Two crossed nipper blades turn 7.9° on this part, each pressing on it with up to 1.7 kN in opposite directions at every stroke. Lengths run rearward from the thrust plate that lies against its front end. The blades' hubs have 9.00 mm bores and are 7.8 mm thick together, and they must turn freely without rattling. A countersunk M3 screw comes from the front through a pressed 90° dimple in the cover, which stands into the part's front end, and reaches 10.1 mm back. Behind the blades a fixed tab, from 9.4 to 10.3 mm, offers a 5.00 mm hole. Molybdenum grease is renewed at service, resin dust can get in, and 2,000 a year are required.

High pressure on a short journal calls for a hard skin over a tough, threaded core. I turn the part from 16MnCr5, case harden the journal with the thread plugged, and grind it to 8.97 mm. The shorter bearing length is about 2.9 mm, so 1.7 kN gives 1,700/(8.97 × 2.9) = 65 MPa.

The journal is 7.9 mm long between the thrust plate and a 12 mm head. That leaves the blades 0.1 mm of end play, however tight the screw is. An undercut by the head lets the grinding wheel run out. Two flats, 10 mm apart, let a spanner hold the head.

The front end is countersunk at 90° to 6.1 mm, so the cover's dimple centres it. A 4.96 mm pilot, 2 mm long, enters the tab and steadies the rear. The M3 thread begins 4.5 mm deep, which leaves the screw a free length to stretch and helps it stay tight.

CAD program (FreeCAD, mm):

```python
"""Pivot sleeve."""

import math

import FreeCAD as App
import Part
from FreeCAD import Vector

TAB_HOLE = 5
COVER_T = 1.21
SCREW_D = 3
SCREW_HEAD = 6
SCREW_CLEAR = 3.2
DIMPLE_FLARE = math.tan(math.radians(45 / 2))
PIVOT_D = 9
BLADE_T = 7.8
THRUST_T = 0.46
SLEEVE_D, SLEEVE_HEAD_D, SLEEVE_HEAD_T, SLEEVE_FLATS = PIVOT_D - 0.03, 12, 1.2, 10
PILOT_D, PILOT_L = TAB_HOLE - 0.04, 2
SLEEVE_SINK = SCREW_HEAD + 2 * (COVER_T * DIMPLE_FLARE - THRUST_T)
SLEEVE_FREE = 4.5  # the thread begins this deep, so that the screw has a length to stretch
SLEEVE_L = BLADE_T + 0.1
LEAD = 0.3  # lead-in chamfer of turned pieces


def turned(profile):
    """Revolves a half section of (radius, z) points about Z."""
    points = [Vector(x, 0, z) for x, z in profile]
    half = Part.Face(Part.makePolygon(points + points[:1]))
    return half.revolve(Vector(0, 0, 0), Vector(0, 0, 1), 360)


head, r, clear = SLEEVE_L + SLEEVE_HEAD_T, SLEEVE_D / 2, SCREW_CLEAR / 2
end = head + PILOT_L
sleeve = turned([(SLEEVE_SINK / 2, 0), (r - LEAD, 0), (r, LEAD), (r, SLEEVE_L - 0.8), (r - 0.2, SLEEVE_L - 0.8), (r - 0.2, SLEEVE_L),
                 (SLEEVE_HEAD_D / 2, SLEEVE_L), (SLEEVE_HEAD_D / 2, head), (PILOT_D / 2, head), (PILOT_D / 2, end - LEAD), (PILOT_D / 2 - LEAD, end),
                 (SCREW_D / 2, end), (SCREW_D / 2, SLEEVE_FREE), (clear, SLEEVE_FREE), (clear, SLEEVE_SINK / 2 - clear)])
flats = Part.makeBox(SLEEVE_FLATS, 2 * SLEEVE_HEAD_D, 3 * end, Vector(-SLEEVE_FLATS / 2, -SLEEVE_HEAD_D, -1.5 * end))
sleeve = sleeve.common(flats)

result = sleeve
Part.show(result)
```
